Between the iron body of a hydraulic motor and its gear set goes a part on which the rotor's face slides. It must pass oil at seven 6 mm ways on a 59 mm circle and seven M8 bolts on an 82 mm circle, each in line with an oil way, and let through a drive link 24.5 mm across its heads. The rotor is 20.5 mm from its centre at the narrowest and orbits 2.25 mm off the axis; the body is open behind up to 45 mm diameter, and two 9 mm valve seats in it, on a 64 mm circle, push on this part with 1.3 kN each. The chambers and oil ways hold up to 200 bar; what leaks between the faces drains along the bolts, through their holes in this part, to the motor's case, at up to 70 bar. On both sides a 94 x 2 mm O-ring, in the neighbour's groove 98.4 mm across, seals at that lower pressure; the neighbours are 104 and 106 mm across, and 5,000 are made a year.

The rotor needs a hard, flat face, and the iron body can't give it one. A flat disc of 42CrMo4 can: it is cut from plate, hardened and ground on both sides.

The bore is 28 mm, which passes the link's heads. At its nearest, the rotor's edge is 18.3 mm from the axis, so more than 4 mm of face still seals the chambers from the middle.

Inside 45 mm the body gives no support, and the plate overhangs by 8.5 mm. With 200 bar on all of that, a 4.5 mm plate sees 6 × (20 × 8.5² / 2) / 4.5² = 214 MPa as a plain cantilever, which hardened 42CrMo4 bears.

The outside is 103 mm, just beyond the O-ring grooves. There are no grooves in the plate itself, so both faces grind clean. The bolt holes are 9 mm.

The model, in CadQuery:

```python
"""Wear plate."""

import cadquery as cq

CHAMBERS = 7
FRONT = -90  # direction of the first chamber, its oil way and its bolt
OIL_CIRCLE, OIL_D = 59, 6
PLATE_D, PLATE_T = 103, 4.5
BOLT_CIRCLE = 82
PLATE_BORE, PLATE_HOLE = 28, 9


def seven(body, circle, diameter, start=FRONT):
    return (
        body.copyWorkplane(cq.Workplane("XY"))
        .polarArray(circle / 2, start, 360, CHAMBERS)
        .circle(diameter / 2)
        .cutBlind(PLATE_T)
    )


plate = (
    cq.Workplane("XY")
    .circle(PLATE_D / 2)
    .circle(PLATE_BORE / 2)
    .extrude(PLATE_T)
)
plate = seven(plate, OIL_CIRCLE, OIL_D)
plate = seven(plate, BOLT_CIRCLE, PLATE_HOLE)

result = plate
```
